- Holds a small terminal on a tractor's flat roof, for a person who stands behind the vehicle. The screen must face rearward and up at 45°.
- Datum: the roof, at the middle of the stand's rear edge; y forward.
- Roof: two M4 threads at x = ±24, y = 45, reached from above only.
- Terminal: 84 wide, 128 long, 14 thick, 0.3 kg. Two M4 threads in its back, 44 apart, at half its length.
- Its 7 mm lead leaves from the lower end, which must stay at least 15 above the roof.
- Load: a hand that presses on the screen with 100 N.
- Rain and sun. 40 a year.

A single folded strip can be foot, riser and sloping back at once. The foot runs forward under the slope, so its front edge props the stand against a push on the screen.

The riser is 22 mm high. With the terminal's middle 62 mm up the slope, its lower end hangs about 20 mm above the roof, which leaves room for the lead. The back is 100 mm long at 45°.

Pressing with 100 N on the terminal's upper end bends the lower fold with 14 N m. A strip of 72 x 3 mm has 108 mm³ there, so the stress is about 130 MPa and S235 is enough. At 72 mm wide, the strip hides behind the 84 mm terminal.

The roof screws sit under the slope with about 60 mm of height above them, so a short angled key reaches them. Laser cutting and three-leg folding need no tools of their own for 40 a year. Powder coating keeps the rain off.

CAD program (build123d, mm):

```python
"""Terminal stand."""

from collections import defaultdict
from functools import cache
from math import cos, radians, sin, tan
from build123d import *

def both(*spots):
    """Each spot and its twin across the centre line."""
    return [(s * u, *rest) for u, *rest in spots for s in (-1, 1)]


CLEAR = {3: 3.4, 4: 4.5, 5: 5.5, 6: 6.6, 8: 9, 10: 11, 12: 13.5}  # ISO 273, medium
STAND_T = 3
STAND_SCREWS = both((24, 45))
STAND_TILT = 45
TERMINAL_SCREWS = both((22, 62))


def outline(*points):
    """A sketch through (u, v) corners; a third number rounds that corner."""
    if sum(p[0] * q[1] - q[0] * p[1] for p, q in zip(points, points[1:] + points[:1])) < 0:
        points = points[::-1]
    with BuildSketch() as sketch:
        Polygon(*[p[:2] for p in points], align=None)
        for radius in {p[2] for p in points if len(p) > 2}:
            near = [Vector(*p[:2]) for p in points if p[2:] == (radius,)]
            fillet([v for v in sketch.vertices() if any((Vector(v) - p).length < 1e-4 for p in near)], radius)
    return sketch.sketch


def holes(spots, diameter, on=Plane.XY, reach=25):
    """Through holes, which reach so far to both sides of a plane."""
    with Locations(*[on.location * Pos(*spot) for spot in spots]):
        Hole(diameter / 2, reach)


def edges_of(face):
    return list(zip(face, face[1:] + face[:1]))


def hemmed(wall, size):
    """An upright wall or bend that runs fore and aft, with both edges of its lower cut face broken."""
    if not size:
        return wall
    below = wall.faces().filter_by(lambda face: face.normal_at().Z < -0.05)
    return wall.chamfer(size, None, below.edges().filter_by(lambda edge: abs((edge % 0.5).X) < 0.7))


def folded(faces, thick, radius, outward, beside=(), hem=0):
    """The sheet-metal feature: walls from the sharp (x, y, z) corners of their outer faces; a fourth number rounds a corner.

    The first wall looks `outward`. Each later one is joined to the first wall before it that shares an edge with it, by a bend of
    that inner radius (one for all, or one for each). At other shared edges, also with the walls `beside`, it stops short for a weld.
    `hem` breaks the lower edges of a skirt.
    """
    key = lambda p: tuple(round(c, 3) for c in p[:3])
    point = lambda p: Vector(*p[:3])
    normal = lambda face: sum((point(p).cross(point(q)) for p, q in edges_of(face)), Vector()).normalized()
    keys = lambda face: [(key(p), key(q)) for p, q in edges_of(face)]
    radii = radius if isinstance(radius, (list, tuple)) else [radius] * len(faces)
    faces = [list(face) for face in faces]
    if normal(faces[0]).dot(Vector(outward)) < 0:
        faces[0].reverse()
    back, bends = defaultdict(float), []
    for child in range(1, len(faces)):
        parent, edge = next((k, e) for k in range(child) for e in keys(faces[k]) if {e, e[::-1]} & set(keys(faces[child])))
        if edge in keys(faces[child]):
            faces[child].reverse()
        n, m, along = normal(faces[parent]), normal(faces[child]), (Vector(edge[1]) - Vector(edge[0])).normalized()
        way = 1 if n.cross(m).dot(along) > 0 else -1
        angle, reach = n.get_angle(m), radii[child - 1] + thick * (way > 0)
        i, j = keys(faces[parent]).index(edge), keys(faces[child]).index(edge[::-1])
        back[parent, i] = back[child, j] = reach * tan(radians(angle / 2))
        bends.append((parent, i, child, j, way, angle, reach))
    bent, walls = set(back), []
    for k, face in enumerate(faces):
        n = normal(face)
        inward = [n.cross(point(q) - point(p)).normalized() for p, q in edges_of(face)]
        for i, edge in enumerate(keys(face)):
            for other in [*faces[:k], *faces[k + 1:], *beside]:
                if (k, i) not in bent and {edge, edge[::-1]} & set(keys(list(other))):
                    across = n.cross(inward[i]).cross(normal(list(other)))
                    across *= across.dot(sum((point(p) - Vector(edge[0]) for p in other), Vector()))
                    angle = 180 - across.get_angle(inward[i])
                    back[k, i] = thick * tan(radians(angle / 2)) + (0.15 if other in faces else 0)
        trimmed = []
        for i, p in enumerate(face):
            u, v, a, b = inward[i - 1], inward[i], back[k, (i - 1) % len(face)], back[k, i]
            c = u.dot(v)
            trimmed.append(point(p) + (u * (a - c * b) + v * (b - c * a)) / (1 - c * c))
        plane = Plane(trimmed[0], (trimmed[1] - trimmed[0]).normalized(), n)
        flat = [plane.to_local_coords(p) for p in trimmed]
        wall = plane.offset(-thick) * outline(*[(q.X, q.Y, *p[3:]) for p, q in zip(face, flat)])
        add(hemmed(extrude(wall, thick, dir=n, mode=Mode.PRIVATE), hem))
        walls.append((n, trimmed))
    for parent, i, child, j, way, angle, reach in bends:
        (n, P), (m, C) = walls[parent], walls[child]
        start, along = P[i], (P[(i + 1) % len(P)] - P[i]).normalized()
        ends = [(P[i], C[(j + 1) % len(C)]), (P[(i + 1) % len(P)], C[j])]
        low, high = [[(p - start).dot(along) for p in end] for end in ends]
        relief = [bool({(parent, (i + s) % len(P)), (child, (j - s) % len(C))} & bent) for s in (-1, 1)]
        rolled = reach > 10 * thick and angle < 30  # the edge runs on through a wide, shallow bend
        a, b = (min(low) - 1, max(high) + 1) if rolled else (max(low) + relief[0], min(high) - relief[1])
        section = Face(Wire.make_polygon([start + along * a, start + along * b, start + along * b - n * thick, start + along * a - n * thick]))
        bend = Solid.revolve(section, angle, Axis(start - n * reach * way, along * way))
        for s, (p, q) in zip((1, -1), ends if rolled else ()):
            cut = (q - p).cross(n + m)
            bend = bend.split(Plane(p, z_dir=cut if cut.dot(along) * s > 0 else -cut))
        add(hemmed(bend, hem))


def strip(path, v0, v1, axis):
    """The outer faces of a folded strip: its section runs through `path`, from v0 to v1 along "x", "y" or "z"."""
    lift = lambda p, v: (*p[:"xyz".index(axis)], v, *p["xyz".index(axis):])
    return [[lift(p, v0), lift(q, v0), lift(q, v1), lift(p, v1)] for p, q in zip(path, path[1:])]


STAND_SLOPE = Plane((0, 0, 22), (1, 0, 0), (0, -sin(radians(STAND_TILT)), cos(radians(STAND_TILT))))


@cache
def make_terminal_stand():
    rise = STAND_SLOPE.from_local_coords((0, 100, 0))
    with BuildPart() as stand:
        folded(strip([(62, 0), (0, 0), (0, 22), (rise.Y, rise.Z)], -36, 36, "x"), STAND_T, STAND_T, (0, 0, -1))
        holes(STAND_SCREWS, CLEAR[4], reach=5)
        holes(TERMINAL_SCREWS, CLEAR[4], STAND_SLOPE, 5)
    return stand.part


result = make_terminal_stand()
```
